A welding robot's forearm joins the elbow to a plug-on wrist. Origin on the elbow axis (y); x forward, z up.

- Elbow reducer: face y −100, pilot 284, 16 M12 on 304; it reaches y −56. Peak 9,300 N m.
- Elbow motor: face y 105, pilot 180, four M12 on 215. Its pinion runs in a 30 × 55 × 13 bearing and a 47 mm oil seal.
- Wrist: face x 470, centre z 45, pilot 140, 16 M8 on 176. It carries 200 kg 990 mm further out.
- Wrist motors: face x −185. At z 45, pilot 110, four M8 on 130; at z −115 and 205, plates on M8, 164 × 64.
- Drive tubes along z 45: bearing 75 × 16 from x −97.
- Counterweight behind: four M16, 90 × 532 about z 45.
- A 50 mm stop block on the upper arm, radius 214, y −117, ends travel 210° up and 58° down with 44 kN, on 80 × 30 × 25 pads.
- Cables: a conduit clamp on two M6, 74 apart, at x 310, y −215, z 55; three tie mounts on M6; two M10 on top at x 315 for a dress pack.
- Upkeep: an M12 setting gauge at x 0, z −188, facing a pin hole in the stop block; an M16 × 1.5 oil plug under the elbow; a cap in a 70 mm bore at x 345, z 48, on the elbow motor's side.
- 1,500 a year; light weight matters.

All this weight hangs on the shoulder, so the forearm is an aluminium A356 sand casting: one core inside, three outside, then machined from six sides.

The skin flows from a tall rear, which three motors need, to a round front of about 184 mm for the wrist. Walls are 12 mm. Just behind the wrist flange the payload gives 2,000 N m / 272 cm³ = 7 MPa, so the casting is chosen for stiffness and sound filling rather than strength.

The rear wall is 18 mm for the motor screws. A 28 mm bulkhead holds the tube bearing and parts the belt room from the shaft room. A 338 mm barrel takes the elbow reducer, and a square block opposite takes its motor.

Two lugs back the stop pads. A straight rib and a curved one tie them together. The counterweight's screws clamp 43 mm of lug above and below the motors.

The model, in CadQuery:

```python
"""Forearm."""

import math
import cadquery as cq

FOREARM_OFFSET = 45
TRAVEL = {"A1": (-185, 185), "A2": (-40, 93), "A3": (-210, 58), "A4": (-350, 350), "A5": (-120, 120), "A6": (-350, 350)}
STOCK, DRAFT, LEAD = 3, 1.5, 0.5  # on machined faces of castings; degrees; lead-in chamfers
PILOT_PLAY = 0.15  # on a milled seat over 100 across, which takes a bought unit's pilot
RECESS = (5.4, 1.5)
WASHERS = {6: (6.4, 12, 1.6), 8: (8.4, 16, 1.6), 10: (10.5, 20, 2), 12: (13, 24, 2.5), 16: (17, 30, 3)}  # ISO 7089, 300 HV
PITCH = {3: 0.5, 4: 0.7, 5: 0.8, 6: 1, 8: 1.25, 10: 1.5, 12: 1.75, 16: 2, 20: 2.5, 24: 3}
CLEAR = {3: 3.4, 4: 4.5, 5: 5.5, 6: 6.6, 8: 9, 10: 11, 12: 13.5, 16: 17.5, 24: 26}
DRILL_POINT = 140
BORE_CLIP = {40: (42.5, 1.75), 55: (58, 2), 75: (78, 2.5), 80: (83.5, 2.5)}  # DIN 472: groove, thickness
CLIP_PLAY = 0.1
BEARINGS = {"6006": {"d": 55, "width": 13}, "6009": {"d": 75, "width": 16}}
MAIN_MOTOR = {"pilot": 180, "circle": 215, "screw": 12}  # IEC 60072 flange FF215
WRIST_MOTOR = {"pilot": 110, "circle": 130, "screw": 8}  # IEC 60072 flange FF130; its hollow shaft is splined
ELBOW_GEAR = {"pilot": 284, "far": 65, "length": 109, "case_ring": (304, 16)}
MOTOR_STAND = 160  # from a main reducer to its motor's face
PILOT_DEPTH, CARRIER_GRIP = 6, 30
PINION_BEARING = 5
PINION_SEAL = 20.5
SEAL = {"d": 47, "width": 7}  # DIN 3760
STOP_PAD = {"long": 80, "high": 25, "screw": 6, "apart": 50}
A3_FACE = -165
ELBOW_STOP_R = 214
ELBOW_STOP_WIDE = 50
ELBOW_STOP_Y = -117
A3_ZERO_R = 188
ELBOW_LUG = 36
REAR_FACE, FRONT_FACE, REAR_WALL, FOREARM_WALL = -185, 470, 18, 12
FOREARM_ROWS = [(-186, -198, 286, 96, 6), (-105, -182, 262, 96, 6), (-20, -132, 240, 96, 5), (140, -108, 200, 96, 4.5), (300, -82, 163, 95, 3.4), (400, -56, 145, 93, 2.4), (455, -47, 137, 92, 2)]
ELBOW_BARREL_D, ELBOW_WALL = 338, A3_FACE + ELBOW_GEAR["length"] + 1
BULKHEAD, TUBE_BEARING = (-103, -75), -97
MOTOR_PITCH = 160
SIDE_CAP_AT, CAP_D, CAP_BORE = (345, 48), 82, 70
STOP_RIM = (14, 102)  # a curved rib from the elbow's two stop lugs to the hose holder's post: thick, and how far out; the cables pass over it
TOP_LUG, HOLDER_AT = (315, 205), (270, -215, 55)
TIE_PADS = [(110, 218), (-40, 254)]  # on the forearm's back
WEIGHT_BOLTS, WEIGHT_LUG = (90, 532), 45
NECK_FLANGE = (200, 14)
NECK_RING = (176, 16)
NECK_PILOT = 140
SLIDE_SCREWS = (164, 64)
HOLDER_HIGH = 40
HOLDER_SCREWS = 74
HOLDER_FOOT = (90, 30, 10)
PLUG_THREAD = (16, 1.5)
GAUGE_THREAD = (12, 10)
WAYS = {"+X": ((1, 0, 0), (0, 1, 0)), "-X": ((-1, 0, 0), (0, 1, 0)), "+Y": ((0, 1, 0), (1, 0, 0)), "-Y": ((0, -1, 0), (1, 0, 0)), "+Z": ((0, 0, 1), (1, 0, 0)), "-Z": ((0, 0, -1), (1, 0, 0))}
FLIP = cq.Location((0, 0, 0), (1, 0, 0), 180)


def facing(way, x=0, y=0, z=0):
    """A place whose z looks the given way."""
    return cq.Location(cq.Plane((x, y, z), WAYS[way][1], WAYS[way][0]))


def up(z):
    return cq.Location((0, 0, z))


def turn(angle):
    return cq.Location((0, 0, 0), (0, 0, 1), angle)


def position(place):
    return cq.Vector(*place.toTuple()[0])


def polar(r, angle):
    return r * math.cos(math.radians(angle)), r * math.sin(math.radians(angle))


def circle_of(circle, count):
    """A bolt ring's spots, half a step off the x axis."""
    return [polar(circle / 2, (k + 0.5) * 360 / count) for k in range(count)]


def corners(long, wide, x=0, y=0):
    return [(x + i * long / 2, y + j * wide / 2) for i, j in ((1, 1), (-1, 1), (-1, -1), (1, -1))]


SIDEWAYS = facing("-Y")  # sketches on it read (x, z)
CENTRE = [(0, 0)]
FLAT_CORNER = 10


def revolved(outline):
    """A solid about z from (diameter, z) corners."""
    points = [(d / 2, z) for k, (d, z) in enumerate(outline) if (d, z) != outline[k - 1]]
    return cq.Workplane("XZ").polyline(points).close().revolve(360, (0, 0, 0), (0, 1, 0)).val()


def oblong(place, long, wide, radius, high, taper=0, both=False):
    """A block with rounded corners, from the place along its z."""
    outline = cq.Sketch().rect(long, wide).vertices().fillet(radius)
    return cq.Workplane(cq.Plane(place)).placeSketch(outline).extrude(high, both=both, taper=taper).solids()


def boss(place, d, high, draft=0):
    """A round boss or, subtracted, a cored hole, from the place along its z."""
    return revolved([(0, 0), (d, 0), (d - 2 * high * math.tan(math.radians(draft)), high), (0, high)]).moved(place)


def ring_face(at, d, inner=0, high=STOCK + 1):
    """Cutter of a round or ring-shaped face at z = 0."""
    return [revolved([(inner, 0), (d, 0), (d, high), (inner, high)]).moved(at)]


def flat(at, long, wide, high=STOCK + 1):
    """Cutter of an oblong face at z = 0."""
    return [oblong(at, long, wide, FLAT_CORNER, high).val()]


def seat(at, d, depth, lead=LEAD):
    """Cutter of a bore that fits, with a flat floor."""
    return [revolved([(0, 0), (d + 2 * lead, 0), (d, -lead), (d, -depth), (0, -depth)]).moved(at)]


def groove(at, d, width):
    """Cutter for a circlip, from z = 0 upward."""
    return [revolved([(0, 0), (d, 0), (d, width), (0, width)]).moved(at)]


def drill_outline(d, depth, angle=DRILL_POINT):
    return [(d, -depth), (0, -depth - d / 2 / math.tan(math.radians(angle / 2)))]


def bores(at, spots, d, depth, drill, drilled, well=None):
    """Cutters of bores with a drilled end; well: (d, height) of a counterbore above z = 0."""
    outline = [(0, well[1]), well, (well[0], 0), (d, 0)] if well else [(0, 1), (d, 1)]
    cutter = revolved([*outline, (d, -depth), (drill, -depth), *drill_outline(drill, drilled)])
    return [cutter.moved(at * cq.Location((x, y, 0))) for x, y in spots]


def holes(at, spots, d, depth, well=None):
    return bores(at, spots, d, depth, d, depth, well)


def taps(at, spots, d, depth, pitch=None, drilled=None, well=None):
    pitch = pitch or PITCH[d]
    return bores(at, spots, d, depth, round(d - pitch, 2), drilled or depth + 3 * pitch, well)


def cast_section(x, y0, y1, high, fullness, steps):
    """A rounded outline across x, y0 to y1 wide at the parting, from which both halves lean in."""
    y, half, edges = (y0 + y1) / 2, (y1 - y0) / 2, []
    lean = math.tan(math.radians(DRAFT)) * high
    turns = [k * math.pi / 400 for k in range(401)]
    rise = [math.sin(t) ** (2 / fullness) if 0 < k < 400 else 0 for k, t in enumerate(turns)]
    for top in (high, -high):
        fine = [cq.Vector(x, y + (half - lean * r) * math.copysign(abs(math.cos(t)) ** (2 / fullness), math.cos(t)), top * r) for t, r in zip(turns, rise)]
        run = [0]
        for a, b in zip(fine, fine[1:]):
            run.append(run[-1] + (b - a).Length)
        points = [fine[0]]
        for k in range(1, steps):
            s = run[-1] * k / steps
            i = max(j for j, r in enumerate(run) if r <= s)
            points.append(fine[i] + (fine[i + 1] - fine[i]) * ((s - run[i]) / (run[i + 1] - run[i])))
        points.append(fine[-1])
        ways = [cq.Vector(0, -lean, way * top).normalized() * (run[-1] / steps) for way in (1, -1)]
        edges.append(cq.Edge.makeSpline(points, tangents=ways, parameters=list(range(steps + 1)), scale=False))
    return cq.Wire.assembleEdges(edges)


def flowing(rows, wall=0, count=14, steps=12):
    """A smooth solid along x through rows, lofted at even steps on curves that never overshoot them; with a wall, the room inside."""
    rows = [(x, y0 + wall, y1 - wall, high - wall, fullness) for x, y0, y1, high, fullness in rows]
    rates = [[(v - u) / (b[0] - a[0]) for u, v in zip(a, b)] for a, b in zip(rows, rows[1:])]
    slopes = [rates[0], *([2 * p * q / (p + q) if p * q > 0 else 0 for p, q in zip(a, b)] for a, b in zip(rates, rates[1:])), rates[-1]]
    sections = []
    for i in range(count):
        x = rows[0][0] + (rows[-1][0] - rows[0][0]) * i / (count - 1)
        k = max(j for j, row in enumerate(rows[:-1]) if row[0] <= x)
        h = rows[k + 1][0] - rows[k][0]
        t = (x - rows[k][0]) / h
        sections.append(cast_section(*[(1 + 2 * t) * (1 - t) ** 2 * a + t * (1 - t) ** 2 * h * p + t * t * (3 - 2 * t) * b + t * t * (t - 1) * h * q for a, b, p, q in zip(rows[k], rows[k + 1], slopes[k], slopes[k + 1])], steps))
    return cq.Solid.makeLoft(sections)


def motor_seat(place, motor, depth):
    return seat(place, motor["pilot"] + PILOT_PLAY, depth) + taps(place, circle_of(motor["circle"], 4), motor["screw"], motor["screw"] + 13)


def case_seat(face, gear):
    """The seat of a reducer's pilot, with an O-ring's recess at its mouth."""
    return [
        *seat(face, gear["pilot"] + RECESS[0], RECESS[1], 0),
        *seat(face * up(-RECESS[1]), gear["pilot"] + PILOT_PLAY, gear["length"] - gear["far"] + 1 - RECESS[1]),
    ]


def pinion_seats(wall):
    """Bearing, circlip and seal of a main pinion; the wall's z looks at the motor."""
    bearing, (groove_d, clip) = BEARINGS["6006"], BORE_CLIP[55]
    mouth, floor = wall * FLIP, PINION_BEARING + bearing["width"]
    return [
        *holes(mouth, CENTRE, 36, CARRIER_GRIP + 8),
        *seat(mouth, bearing["d"], floor),
        *seat(mouth * up(-floor), SEAL["d"], PINION_SEAL + SEAL["width"] - floor),
        *groove(mouth * up(-PINION_BEARING), groove_d, clip + CLIP_PLAY),
    ]


def pad_taps(place, pad):
    return taps(place, corners(pad["apart"], 0)[:2], pad["screw"], 2 * pad["screw"] + 2)


def holder_taps(place, depth=15):
    return taps(place, [(-HOLDER_SCREWS / 2, 0), (HOLDER_SCREWS / 2, 0)], 6, depth)


def gauge_tap(place):
    return taps(place, CENTRE, GAUGE_THREAD[0], 21, drilled=27)


def plug_tap(place, drilled, sunk=8):
    return taps(place, CENTRE, PLUG_THREAD[0], 15, PLUG_THREAD[1], drilled, (24, sunk))


def tie_tap(place):
    return taps(place, CENTRE, 6, 11, well=(40, 8))


A3_WALL = facing("+Y", 0, ELBOW_WALL) * turn(-90)
ELBOW_FACE_Y = A3_FACE + ELBOW_GEAR["far"]
ELBOW_FACE = facing("-Y", 0, ELBOW_FACE_Y)
FOREARM_REAR, FOREARM_FRONT = facing("-X", REAR_FACE, 0, FOREARM_OFFSET), facing("+X", FRONT_FACE, 0, FOREARM_OFFSET)
MOTOR_SEATS = {axis: up(k * MOTOR_PITCH) * FOREARM_REAR for axis, k in (("A4", -1), ("A5", 1), ("A6", 0))}
WEIGHT_FACE = FOREARM_REAR * FLIP
WEIGHT_SEAT = WEIGHT_FACE * up(WEIGHT_LUG - 2)
BULKHEAD_FACE = facing("-X", BULKHEAD[0], 0, FOREARM_OFFSET)
SIDE_CAP = facing("+Y", SIDE_CAP_AT[0], 96, SIDE_CAP_AT[1])
ARM_HOLDER = facing("-X", *HOLDER_AT) * turn(90) * up(-HOLDER_HIGH)
ARM_TIES = [*[facing("+Z", x, 0, z) * turn(90) for x, z in TIE_PADS], facing("+Y", -125, 100, 200) * turn(70)]
ARM_GAUGE, ARM_PLUG = facing("+Y", 0, -74, -A3_ZERO_R), facing("-Z", 60, ELBOW_WALL - 3, -ELBOW_BARREL_D / 2 + 8)  # the plug drains with the forearm level and fills with it folded over


def elbow_stop(side):
    """Where the link's stop block lies a degree past the travel: -z along the link."""
    return cq.Location((0, 0, 0), (0, 1, 0), -TRAVEL["A3"][side > 0] - side)


A3_BUFFERS = [elbow_stop(side) * facing(way, side * (ELBOW_STOP_WIDE / 2 + STOP_PAD["high"]), ELBOW_STOP_Y, -ELBOW_STOP_R) * turn(90) for side, way in ((1, "-X"), (-1, "+X"))]
ELBOW_LUGS = [elbow_stop(side) * facing("-Y", side * (ELBOW_STOP_WIDE / 2 + STOP_PAD["high"] + ELBOW_LUG / 2), 0, -ELBOW_STOP_R) for side in (-1, 1)]
FOREARM_CUTS = [
    *ring_face(ELBOW_FACE, ELBOW_BARREL_D + 2, ELBOW_GEAR["pilot"] - 20),
    *case_seat(ELBOW_FACE, ELBOW_GEAR),
    *taps(ELBOW_FACE, circle_of(*ELBOW_GEAR["case_ring"]), 12, 27),
    *pinion_seats(A3_WALL),
    *flat(A3_WALL * up(MOTOR_STAND), 224, 224),
    *motor_seat(A3_WALL * up(MOTOR_STAND), MAIN_MOTOR, PILOT_DEPTH),
    *ring_face(SIDE_CAP, CAP_D + 14, CAP_BORE - 16),
    *seat(SIDE_CAP, CAP_BORE, 28),
    *flat(FOREARM_REAR, 216, WEIGHT_BOLTS[1] + 90, 8),
    *motor_seat(MOTOR_SEATS["A6"], WRIST_MOTOR, REAR_WALL + 1),
    *taps(MOTOR_SEATS["A4"], corners(*SLIDE_SCREWS), 8, REAR_WALL + 4),
    *taps(MOTOR_SEATS["A5"], corners(*SLIDE_SCREWS), 8, REAR_WALL + 4),
    *holes(FOREARM_REAR, corners(*WEIGHT_BOLTS), CLEAR[16], WEIGHT_LUG + 4),
    *seat(BULKHEAD_FACE, BEARINGS["6009"]["d"], TUBE_BEARING + BEARINGS["6009"]["width"] - BULKHEAD[0]),
    *groove(facing("-X", TUBE_BEARING, 0, FOREARM_OFFSET), BORE_CLIP[75][0], BORE_CLIP[75][1] + CLIP_PLAY),
    *ring_face(FOREARM_FRONT, NECK_FLANGE[0] + 8, 100, 8),
    *seat(FOREARM_FRONT, NECK_PILOT, PILOT_DEPTH + 1),
    *taps(FOREARM_FRONT, circle_of(*NECK_RING), 8, 18),
    *[cutter for place in ARM_TIES for cutter in tie_tap(place)],
    *taps(facing("+Z", TOP_LUG[0], 0, TOP_LUG[1]), [(0, -20), (0, 20)], 10, 18),  # for a dress pack's holder
    *plug_tap(ARM_PLUG, 48),
]
LUG_CUTS = holes(WEIGHT_SEAT, corners(*WEIGHT_BOLTS), CLEAR[16], 4, (WASHERS[16][1] + 1, 6))
FOREARM_JIG_HOLES = [*holder_taps(ARM_HOLDER), *gauge_tap(ARM_GAUGE), *[cutter for place in A3_BUFFERS for cutter in pad_taps(place, STOP_PAD)]]


def stop_rim(upper, lower):
    """The curved rib between the stop lugs, round the hose holder's post."""
    spots = [cq.Vector(x, z, 0) for x, z in ((lower.x, lower.z), (HOLDER_AT[0] + HOLDER_HIGH + 8, HOLDER_AT[2]), (upper.x, upper.z))]
    arc = cq.Edge.makeThreePointArc(*spots)
    centre, r = arc.arcCenter(), arc.radius()
    inner, outer = ([(centre + (p - centre) * (1 + side * STOP_RIM[0] / 2 / r)).toTuple()[:2] for p in spots] for side in (-1, 1))
    return (
        cq.Workplane(cq.Plane(facing("-Y", 0, -60)))
        .moveTo(*outer[0])
        .threePointArc(outer[1], outer[2])
        .tangentArcPoint(inner[2], relative=False)
        .threePointArc(inner[1], inner[0])
        .tangentArcPoint(outer[0], relative=False)
        .close()
        .extrude(STOP_RIM[1] - 60, taper=DRAFT)
    )


def forearm_skin():
    lug = WEIGHT_BOLTS[1] / 2 + 32
    plug = position(ARM_PLUG)
    skin = (
        cq.Workplane(obj=flowing(FOREARM_ROWS, steps=24).moved(SIDEWAYS))
        .union(oblong(facing("-Y", REAR_FACE + WEIGHT_LUG / 2 - 2, 0, FOREARM_OFFSET), WEIGHT_LUG + 6, 2 * lug, 20, 72, taper=1, both=True))  # carries the counterweight
        .union(oblong(facing("-Y", REAR_FACE + 6, 0, FOREARM_OFFSET), 20, 2 * MOTOR_PITCH + 170, 4, 99, taper=1, both=True))  # motor plate
        .union(revolved([(0, -30), (ELBOW_BARREL_D - 90, -30), (ELBOW_BARREL_D + 2, 0), (ELBOW_BARREL_D - 2, STOCK - ELBOW_FACE_Y), (0, STOCK - ELBOW_FACE_Y)]).moved(SIDEWAYS))
        .union(oblong(facing("+Y", 0, 50), 204, 204, 24, ELBOW_WALL + MOTOR_STAND + STOCK - 50, taper=2))
        .union(revolved([(0, -45), (NECK_FLANGE[0] - 30, -45), (NECK_FLANGE[0], -26), (NECK_FLANGE[0], STOCK), (0, STOCK + 4)]).moved(FOREARM_FRONT))
        .union(boss(SIDE_CAP * up(-30), CAP_D + 10, 30 + STOCK, 3))
        .union(oblong(facing("-Y", TOP_LUG[0], 0, TOP_LUG[1] - 35), 44, 71, 10, 36, taper=DRAFT, both=True))
    )
    for x, z in TIE_PADS:
        skin = skin.union(oblong(facing("-Y", x, 0, z - 14), 26, 32, 4, 14, taper=3, both=True))
    skin = (
        skin.union(boss(ARM_TIES[2] * up(-24), 36, 26, 3))
        .union(oblong(ARM_GAUGE * FLIP * cq.Location((0, 8, 0)), 30, 46, 12, 24, taper=2))
        .union(oblong(facing("-Y", plug.x, 0, plug.z + 12), 36, 30, 6, 86, taper=1))
        .union(oblong(facing("-Y", HOLDER_AT[0] + HOLDER_HIGH + 12, -70, HOLDER_AT[2]), 24, HOLDER_FOOT[0] + 6, 5, -HOLDER_AT[1] - 52))
    )
    for place in ELBOW_LUGS:
        skin = skin.union(oblong(place * up(30), ELBOW_LUG, STOP_PAD["long"] + 8, 4, 102))
    upper, lower = (position(place) for place in ELBOW_LUGS)
    between = cq.Location(cq.Plane((upper + lower) * 0.5, upper - lower, cq.Vector(0, -1, 0)))
    return (
        skin.union(oblong(between * up(70), (upper - lower).Length, 24, 4, 58, taper=2))  # a rib ties the two
        .union(stop_rim(upper, lower))
        .cut(boss(ELBOW_FACE * up(STOCK) * FLIP, ELBOW_GEAR["pilot"] - 6, ELBOW_WALL - ELBOW_FACE_Y, 2))
    )


def forearm_room(past=10):
    """The belt room and the shaft room, with their mouths, which run on past the skin."""
    room = cq.Workplane(obj=flowing(FOREARM_ROWS, FOREARM_WALL).moved(SIDEWAYS))
    for start, end in ((REAR_FACE - 10, REAR_FACE + REAR_WALL), BULKHEAD, (FRONT_FACE - 30, FRONT_FACE)):
        room = room.cut(cq.Workplane().box(end - start, 300, 700).translate(((start + end) / 2, 0, 0)))
    room = (
        room.cut(boss(facing("-Y", 0, ELBOW_WALL + 10), ELBOW_BARREL_D - 4, 70))
        .cut(revolved([(0, 0), (90, 0), (90, 26), (56, 32), (0, 32)]).moved(facing("+Y", 0, ELBOW_WALL)))
        .cut(oblong(facing("+Y", 0, 68), 190, 190, 20, 40))
        .union(boss(BULKHEAD_FACE * up(5) * FLIP, 68, 40))
    )
    for place, d, deep in (*[(p, WRIST_MOTOR["pilot"] - 6, REAR_WALL + 1) for p in MOTOR_SEATS.values()], (FOREARM_FRONT, 120, 40), (SIDE_CAP, CAP_BORE - 6, 40), (A3_WALL * up(MOTOR_STAND), 136, 40)):
        room = room.union(boss(place * up(-deep), d, deep + past))
    return room


forearm = forearm_skin().cut(forearm_room())
result = forearm.cut(cq.Workplane().newObject([*FOREARM_CUTS, *LUG_CUTS, *FOREARM_JIG_HOLES]))
```
